A haptic glove's index linkage telescopes. This link slides 37 mm out of a shell and carries the fingertip's cup. Datum: the shell's mouth and the roof track inside it.

1. Two 6 mm rollers at the mouth, 4.4 mm behind it, support the link 9.2 mm below the track. Two more (2 x 6 x 2.5 mm bearings) ride in its tail, under the track.
2. The channel is 10.9 mm wide. End stops: a wall 51.5 mm behind the mouth, and haunches 8 mm behind it that leave a bevelled passage, 5 mm wide at the top and 11 mm from 6 mm down.
3. Cup pivot, link home: 10.5 mm ahead, 6.1 mm down; 3 mm pin, fixed in the link, in a 4.5 mm slot. The cup's 24 degree tooth points 32 degrees up; it must stop at 10 degrees up and 75 down.
4. Load: 20 N at the pivot.
5. A 29 x 7.6 x 0.3 mm steel race goes underneath. A 1.8 mm flex must roll inside.
6. 150 a year.

Fully out, the link hangs 51.9 mm ahead of the front rollers: 20 N x 51.9 mm = 1,040 N mm. Its section there is 10.4 mm wide and 8.6 mm deep, less the bevels and the flex's groove, which gives about 16 MPa. Powder-printed PA12 carries that if the rear is solid, so only the part ahead of the rear 28 mm is hollow, with a 1.5 mm wall. An opening beneath, near the nose, lets the powder out.

The back is bevelled to pass the haunches. The tail is a full-width block, 6.5 mm long, that can't pass them: its front ends the outward travel and its rear the inward. It also holds the two rollers on a 2 mm axle.

A 2.4 mm groove along the underside takes the flex, and a shallow seat takes the race astride it.

At the nose, a 4 mm tongue carries the pivot in a reamed 2.97 mm press bore. A notch in its rim meets the cup's tooth at both ends of its swing.

CAD program (FreeCAD, mm):

```python
"""Index inner link."""

import math

import FreeCAD as App
import Part
from FreeCAD import Vector

PLAY = 0.25
PRESS_BORE = 2.97
DOWEL_BORE = 1.97
TAIL, STROKE, DEPTH, DROP = 51.5, 37, 8.6, 5.5
TIP_UP, TIP_DOWN = 10, 75
ROLLER = (2, 6, 2.5)
ROLLER_Y = 1.25
ROLLER_IN = 4.4
ROLLER_ROOM = 0.15
ROLLER_R = ROLLER[1] / 2
RACE = (29, 7.6, 0.3)
RACE_OVERRUN = 1.5
LINK_NOSE, LINK_EYE, LINK_STEP = 3, 10.5, 0.3
LINK_FLAT, LINK_HALF, LINK_CREASE, LINK_DEPTH = 2.3, 5.2, -5.5, -8.6
TRUCK, TRUCK_TOP, TRUCK_AXLE, LINK_WALL, LINK_SOLID, FLEX_GROOVE, POWDER_WAY = 6.5, -0.4, (2.2, -2.4), 1.5, 28, 2.4, 4.4
TONGUE_HALF, TONGUE_R, NOTCH_R, TOOTH_HALF, LINK_WAY = 2, 4.4, 3, 12, (-3, -6.3)
CUP_SLOPE = 32


def polar(r, degrees, centre):
    """A point in the plane y = 0."""
    a = math.radians(degrees)
    return centre + Vector(r * math.cos(a), 0, r * math.sin(a))


def across(wire, ys):
    """An outline in x and z, between two values of y."""
    face = Part.Face(wire).translated(Vector(0, min(ys), 0))
    return face.extrude(Vector(0, max(ys) - min(ys), 0))


def along(outline, xs):
    """An outline in y and z, between two values of x."""
    points = [Vector(xs[0], y, z) for y, z in outline]
    return Part.Face(Part.makePolygon(points + points[:1])).extrude(Vector(xs[1] - xs[0], 0, 0))


def block(xs, ys, zs):
    return Part.makeBox(xs[1] - xs[0], ys[1] - ys[0], zs[1] - zs[0], Vector(xs[0], ys[0], zs[0]))


def either(half):
    return -half, half


def both_sides(half):
    """A symmetric outline from its half on +y."""
    return half + [(-y, z) for y, z in reversed(half)]


def bore(centre, d, half, lead):
    """A hole along -y, with its lead-in."""
    start, down = centre + Vector(0, half, 0), Vector(0, -1, 0)
    hole = Part.makeCylinder(d / 2, 2 * half, start, down)
    return hole.fuse(Part.makeCone(d / 2 + lead, d / 2, lead, start, down))


def link_section(depth, grown=0):
    return both_sides([(LINK_FLAT + 0.6 * grown, grown), (LINK_HALF + grown, LINK_CREASE + 0.3 * grown), (LINK_HALF + grown, depth - grown)])


def roller_pocket(axle, ys):
    """Round below the axle, open above it."""
    r = ROLLER_R + PLAY
    left, right = axle + Vector(-r, 0, 0), axle + Vector(r, 0, 0)
    up = Vector(0, 0, ROLLER_R)
    return across(Part.Wire([
        Part.Arc(left, axle + Vector(0, 0, -r), right).toShape(),
        Part.LineSegment(right, right + up).toShape(),
        Part.LineSegment(right + up, left + up).toShape(),
        Part.LineSegment(left + up, left).toShape(),
    ]), ys)


def tongue_eye(eye):
    """A disc, set back to the notch's radius where the tip's tooth travels."""
    start, end = CUP_SLOPE - TIP_DOWN - TOOTH_HALF, CUP_SLOPE + TIP_UP + TOOTH_HALF
    outer = polar(TONGUE_R, end, eye), polar(TONGUE_R, start, eye)
    inner = polar(NOTCH_R, start, eye), polar(NOTCH_R, end, eye)
    return across(Part.Wire([
        Part.Arc(outer[0], polar(TONGUE_R, 180, eye), outer[1]).toShape(),
        Part.LineSegment(outer[1], inner[0]).toShape(),
        Part.Arc(inner[0], polar(NOTCH_R, 0, eye), inner[1]).toShape(),
        Part.LineSegment(inner[1], outer[0]).toShape(),
    ]), either(TONGUE_HALF))


def make_inner_link():
    """As long as its shell allows, with a truck for two rollers at its tail, and an eye whose notch ends the tip's travel.

    The origin is on the link's back: at the shell's mouth when the link is home, and 0.6 mm below the roof track. X runs out of the shell, Z up.
    """
    tail, under = -TAIL, -DEPTH
    eye = Vector(LINK_EYE, 0, -DROP)
    axle = Vector(TRUCK_AXLE[0] - TAIL, 0, TRUCK_AXLE[1])
    race = -ROLLER_IN - STROKE - RACE_OVERRUN
    hollow_end = LINK_NOSE - 2.5

    link = along(link_section(LINK_DEPTH), (tail, LINK_NOSE))
    for y in either(LINK_HALF):  # the band under the crease is set in
        link = link.cut(block((tail + TRUCK, LINK_NOSE), (y - LINK_STEP, y + LINK_STEP), (under - 1, LINK_CREASE - 1)))

    # The truck, the race's seat, the groove and hollow in which the flex rolls, and the powder's way out
    link = link.fuse(block((tail, tail + TRUCK), either(LINK_HALF), (under, TRUCK_TOP))).removeSplitter()
    for side in (1, -1):
        pocket = (side * (ROLLER_Y - ROLLER_ROOM), side * (ROLLER_Y + ROLLER[2] + ROLLER_ROOM))
        link = link.cut(roller_pocket(axle, pocket))
    link = link.cut(block((race - 0.1, race + RACE[0] + 0.1), either(RACE[1] / 2 + 0.1), (under, under + RACE[2])))
    link = link.cut(block((tail, tail + TRUCK), either(FLEX_GROOVE / 2), (under, under + RACE[2])))
    link = link.cut(block((tail + TRUCK, hollow_end), either(FLEX_GROOVE / 2), (under, -LINK_WALL)))
    link = link.cut(along(link_section(LINK_DEPTH, -LINK_WALL), (tail + LINK_SOLID, hollow_end)))
    link = link.cut(block((hollow_end - POWDER_WAY, hollow_end), either(POWDER_WAY / 2), (under, LINK_CREASE)))
    link = link.cut(block((hollow_end, LINK_NOSE), (2 * LINK_WAY[0] + TONGUE_HALF, -TONGUE_HALF), (LINK_WAY[1] - 0.6, LINK_WAY[1] + 0.6)))

    # The tongue and its eye
    root = Vector(LINK_NOSE, 0, 0)
    tongue = across(Part.makePolygon([root, polar(TONGUE_R, 130, eye), polar(TONGUE_R, -100, eye), Vector(LINK_NOSE, 0, LINK_DEPTH + 1), root]), either(TONGUE_HALF))
    tongue = tongue.fuse(tongue_eye(eye)).removeSplitter()
    link = link.fuse(tongue).removeSplitter()

    # For the tip's pin and the rear rollers' axle
    link = link.cut(bore(eye, PRESS_BORE, TONGUE_HALF, 0.2))
    link = link.cut(bore(axle, DOWEL_BORE, LINK_HALF, 0.2))
    return link.removeSplitter()


result = make_inner_link()
Part.show(result)
```
